- Holds one blade of a 10 A car fuse above a circuit board and carries its current to the board.
- Datum: the blade's end when the fuse is home, and the board's top face. The fuse comes in from the front, parallel to the board.
- Blade: 0.65 mm thick, lying flat, its middle 9 mm above the board.
- Board: 1.6 mm thick, with two 1.7 mm holes, 12.05 and 14.95 mm behind the datum.
- In the same upright plane stands another fuse's clip. It begins 9.9 mm behind the datum, runs forward and is 4.65 mm high.
- A relay ends 17 mm behind the datum; a plastic guide begins 6.1 mm in front.
- Pull-out force: 5 to 20 N per blade, without tools.
- Up to 85 °C plus the unit's own heat, with vibration.
- 100,000 a year.

The other clip blocks the board directly below the blade. So the stem stands behind it, and an arm carries the fork forward over it with 2.2 mm of air.

The part is a flat blank of 0.8 mm phosphor bronze, which is springy, conducts and takes tin for soldering. The prongs grip with their cut edges, so nothing is bent.

Each prong's crest stands 0.125 mm off the middle, so a 0.65 mm blade spreads the pair by 0.4 mm. Facing crests would leave a 0.25 mm slot, too narrow to punch in this strip. They are therefore staggered by 1.8 mm. The mouth opens to about 2.7 mm to catch the blade.

I estimate 11 to 12 N a prong. With friction of 0.2 to 0.3, two prongs hold with about 4 to 7 N, which may fall below the 5 N asked, so it must be tested.

Two legs, 2.9 mm apart, resist tipping. A 20 N pull loads each with 20 x 9 / 2.9 = 62 N.

CAD program (build123d, mm):

```python
"""High fuse clip.

X runs forward from the middle of the stem, 13.5 mm behind the blade's end; Y runs up from the board's top face; Z goes through the strip.
The constants count X from another point, where the blade's end is at 46.7.
"""

from build123d import *

FUSE_YS = (-10.3, -3.8)
BOARD_Y = -12.8
STRIP_T = 0.8
LEG_W = 2.4
LEG_L = 2.3
CLIP_XS = (39, 33.2)
STEM_W = 4.4
CLIP_LEG_W = 1.5
FORK_ROOTS, CRESTS, PRONG_TIPS = (39.2, 40.2), (50.2, 48.4), (52.4, 51.3)  # crests and tips of the lower and the upper prong
PRONG_H, PRONG_WAIST, PRONG_TIP, THROAT, MOUTH, CREST_L, GRIP_GAP = 2.15, 1.85, 1.95, 1.4, 2.7, 0.4, 0.25


def outline(corners):
    """A face from corners (x, y) or (x, y, radius)."""
    with BuildSketch(mode=Mode.PRIVATE) as face:
        Polygon(*[c[:2] for c in corners], align=None)
        for x, y, radius in (c for c in corners if len(c) == 3):
            fillet(face.vertices().sort_by_distance((x, y))[0], radius)
    return Face(face.face().outer_wire()) if face.face().normal_at().Z > 0 else -face.face()


def leg(x, y, width=LEG_W):
    """Corners of a solder leg that hangs from a shoulder at y."""
    return [(x - width / 2, y), (x - width / 2, y - LEG_L, 0.4), (x + width / 2, y - LEG_L, 0.4), (x + width / 2, y)]


def clip_corners(level):
    """A fork on a stem with two legs. The blade spreads it by 0.4, against 11 to 12 N; the crests are staggered, so the slot is nowhere narrower than the strip is thick."""
    stem, root, mid = CLIP_XS[level], FORK_ROOTS[level], FUSE_YS[level] - BOARD_Y
    back, front = stem - STEM_W / 2, stem + STEM_W / 2
    lower, upper = ([(crest - 2, PRONG_WAIST), (tip, PRONG_TIP, 0.25), (tip, MOUTH / 2, 0.25), (crest + CREST_L / 2, GRIP_GAP / 2, 0.5),
                     (crest - CREST_L / 2, GRIP_GAP / 2, 0.5), (crest - 1, THROAT / 2), (root, THROAT / 2, 0.6)] for crest, tip in zip(CRESTS, PRONG_TIPS))
    fork = [(x, mid - z, *r) for x, z, *r in lower] + [(x, mid + z, *r) for x, z, *r in upper[::-1]]
    legs = (leg(back + CLIP_LEG_W / 2, 0, CLIP_LEG_W) + leg(front - CLIP_LEG_W / 2, 0, CLIP_LEG_W))[1:-1]
    under = [(front, mid - PRONG_H, 1), (root, mid - PRONG_H)] if root > front else [(front, mid - PRONG_H, 0.3)]
    return [(x - stem, *rest) for x, *rest in [*legs, *under, *fork, (root, mid + PRONG_H), (back, mid + PRONG_H, 1)]]


level = 1

with BuildPart() as clip:
    with BuildSketch():
        add(outline(clip_corners(level)))
    extrude(amount=STRIP_T)

result = clip.part
```
